The floor of a 110 kg hospital robot that rolls on three balls; everything stands on it. 100 a year, indoors, wet-wiped floors. Weight down here helps against tipping.

Datum: robot centre, y backward.
- Skirt line to follow: nose y -456 (R80), flanks R830 (about (-550, 128) for the +x side, and mirrored), half width 278.5 at y 82, back y 200 (R118).
- Balls of 152.4 mm at (0, -335), (174, 82), (-174, 82), headings -90, 30, 150 degrees; they leave downward.
- Per ball, from its axis and heading: M5 pairs 87.4 out and ±27 across, at 45, 135, 225, 315 degrees; 3 mm dowels 87.4 out and -20 across, at 45 and 225; four M4 on radius 89, from 0.
- Rim, by run from the nose: M8 at 200, 330, 485, M4 at 265 (12 inside the line); M8 x 1 threads for sensors, each locked by one nut on top, at 245 (40 inside). Along the back: M8 x ±95, M4 ±45, sensor 0.
- Battery tray: M4 at (0, -178), (0, -46); 25 mm straps at x ±110, y -203.5 and -20.5.

One flat plate can carry every interface, so it is laser cut from S235, then drilled, tapped and zinc plated against wet floors. Steel suits a part whose weight is welcome, and it needs no tooling at this volume.

It is 8 mm thick, which gives the M8 rim screws a full diameter of thread without nuts.

The outline runs 2 mm outside the skirt line. The three ball openings are 156 mm, so a ball passes with 1.8 mm all round. The M4 threads on radius 89 then keep 9 mm of steel to the opening. Dowel holes are 3 mm, reamed to H7 after plating, two to a drive, and fix its heading, which screws in clearance holes wouldn't. Strap slots are 30 x 8 mm. The webbing bends over their long edges on the underside, which would chafe it if left square, so the slots' lower rims are rounded to 1 mm before plating.

CAD program (build123d, mm):

```python
"""Base plate. Threads are drawn as holes of their full diameter; the three 8 mm sensor holes, listed with the plain ones, are tapped M8 x 1."""

import math
from build123d import *

SKIRT_PLAN = (-456, 80, 280, 128, 830, 118, 200)
BALL_R = 76.2
DRIVES = {"front": (0, -335, -90), "right": (174, 82, 30), "left": (-174, 82, 150)}  # as far apart as the skirt allows
BUSHING_D = 22
FORK_SCREW = 27
FORK_DOWEL = 20
BUSHING_R = BALL_R + 0.2 + BUSHING_D / 2
FORK_TURNS = (45, 135, 225, 315)
RETAINER_SCREW_R = 89
BASE_T = 8
MOUNT_RUNS, FEELER_RUNS, STOP_RUNS = ((265,), (-45, 45)), ((245,), (0,)), ((200, 330, 485), (-95, 95))
RIM_INSET = 12
HOOP_IN = 40
BATTERY = (197, 165, 170)
BATTERY_Y = -112
TRAY_T = 2
TRAY_PLAY = 2.5
STRAP_X = 110
STRAP_HALF = BATTERY[1] / 2 + TRAY_PLAY + TRAY_T + 0.5
STRAP_SLOT = (30, 8)
TRAY_SCREWS = [(0, BATTERY_Y + y) for y in (-66, 66)]
Z = Vector(0, 0, 1)
ADD = Mode.ADD
CUT = Mode.SUBTRACT


def polar(r, degrees):
    return r * math.cos(math.radians(degrees)), r * math.sin(math.radians(degrees))


def ring_of(r, count, start=0):
    return [polar(r, start + 360 * k / count) for k in range(count)]


def grid(dx, dy, x=0, y=0):
    return [(x + i * dx / 2, y + j * dy / 2) for i in (-1, 1) for j in (-1, 1)]


def inset(plan, d):
    return tuple(v + d * k for v, k in zip(plan, (1, -1, -1, 0, -1, -1, -1)))


def plan_arcs(plan):
    """The right half of a plan as three tangent arcs: (centre, radius, first angle, last angle)."""
    front, front_r, half, widest, bow, back_r, back = plan
    centre = Vector(half - bow, widest)
    a = math.degrees(math.asin((front + front_r - widest) / (bow - front_r)))
    b = math.degrees(math.asin((back - back_r - widest) / (bow - back_r)))
    return [(centre + polar(bow - front_r, a), front_r, -90, a), (centre, bow, a, b), (centre + polar(bow - back_r, b), back_r, b, 90)]


def plan_wire(plan, z=0):
    arcs = [[c + polar(r, t) + Z * z for t in (a, (a + b) / 2, b)] for c, r, a, b in plan_arcs(plan)]
    other = [[Vector(-p.X, p.Y, z) for p in arc[::-1]] for arc in arcs[::-1]]
    return Wire([Edge.make_line(other[2][2], arcs[0][0]), *(Edge.make_three_point_arc(*a) for a in arcs), Edge.make_line(arcs[2][2], other[0][0]), *(Edge.make_three_point_arc(*a) for a in other)])


def along_plan(plan, run):
    """Point, heading (degrees from straight ahead) and radius after a run round the plan from the middle of its front."""
    arcs, side, run = plan_arcs(plan), math.copysign(1, run), abs(run)
    if run <= arcs[0][0].X:
        return Vector(side * run, plan[0]), 0, math.inf
    run -= arcs[0][0].X
    for c, r, a, b in arcs:
        if run <= r * math.radians(b - a):
            p = c + polar(r, a + math.degrees(run / r))
            return Vector(side * p.X, p.Y), side * (a + math.degrees(run / r) + 90), r
        run -= r * math.radians(b - a)
    return Vector(side * (c.X - run), plan[6]), side * 180, math.inf


def rounded(points):
    """A sketch through points (x, y) or (x, y, corner radius)."""
    with BuildSketch(mode=Mode.PRIVATE) as s:
        Polygon(*(p[:2] for p in points), align=None)
        for x, y, r in (p for p in points if len(p) > 2 and p[2]):
            fillet(s.vertices().sort_by_distance((x, y, 0))[0], r)
    return s.sketch


def oblong(w, h, r=0):
    return rounded([(x, y, r) for x, y in ((-w / 2, -h / 2), (w / 2, -h / 2), (w / 2, h / 2), (-w / 2, h / 2))])


def slab(w, d, z0, z1, at=(0, 0), r=0, mode=ADD):
    extrude(Pos(*at, z0) * oblong(w, d, r), z1 - z0, dir=Z, mode=mode)


FORK_BOLTS, FORK_DOWELS = ([tuple((Rot(0, 0, turn) * Pos(BUSHING_R, side * y)).position)[:2] for turn in FORK_TURNS for side in (-1, 1)] for y in (FORK_SCREW, FORK_DOWEL))
DRIVE_DOWELS = FORK_DOWELS[::4]  # two opposite forks locate the drive on the base plate
DRIVE_AT = {name: Pos(x, y) * Rot(0, 0, turn) for name, (x, y, turn) in DRIVES.items()}


def in_drives(points):
    return [tuple((at * Pos(*p)).position)[:2] for at in DRIVE_AT.values() for p in points]


def round_the_rim(runs, back, inward):
    flanks = [along_plan(SKIRT_PLAN, side * run) for side in (-1, 1) for run in runs]
    return [tuple(point + polar(inward, heading + 90))[:2] for point, heading, _ in flanks] + [(x, SKIRT_PLAN[6] - inward) for x in back]


MOUNTS, FEELERS, STOPS = round_the_rim(*MOUNT_RUNS, RIM_INSET), round_the_rim(*FEELER_RUNS, HOOP_IN), round_the_rim(*STOP_RUNS, RIM_INSET)
BASE_TAPS = {4: in_drives(ring_of(RETAINER_SCREW_R, 4)) + MOUNTS + TRAY_SCREWS, 5: in_drives(FORK_BOLTS), 8: STOPS}


def plate(outline, t, holes, taps):
    """A flat plate on z = 0, with plain holes (x, y, d) and tapped holes by size."""
    circles = [Wire.make_circle(d / 2, Plane((x, y, 0))) for x, y, d in holes + [(x, y, d) for d, points in taps.items() for x, y in points]]
    extrude(Face(outline, circles), t, dir=Z)


with BuildPart() as p:
    plate(plan_wire(inset(SKIRT_PLAN, -2)), BASE_T, [(x, y, 2 * BALL_R + 3.6) for x, y, _ in DRIVES.values()] + [(*at, 3) for at in in_drives(DRIVE_DOWELS)] + [(*at, 8) for at in FEELERS], BASE_TAPS)
    for at in grid(2 * STRAP_X, 2 * STRAP_HALF + STRAP_SLOT[1], 0, BATTERY_Y):
        slab(*STRAP_SLOT, 0, BASE_T, at, 2, CUT)
    # the straps bend over the slots' lower edges
    fillet(p.edges().filter_by(Axis.X).filter_by(lambda e: e.center().Z < 1 and abs(e.center().Y - BATTERY_Y) < STRAP_HALF + STRAP_SLOT[1] + 1), 1)

result = p.part
```
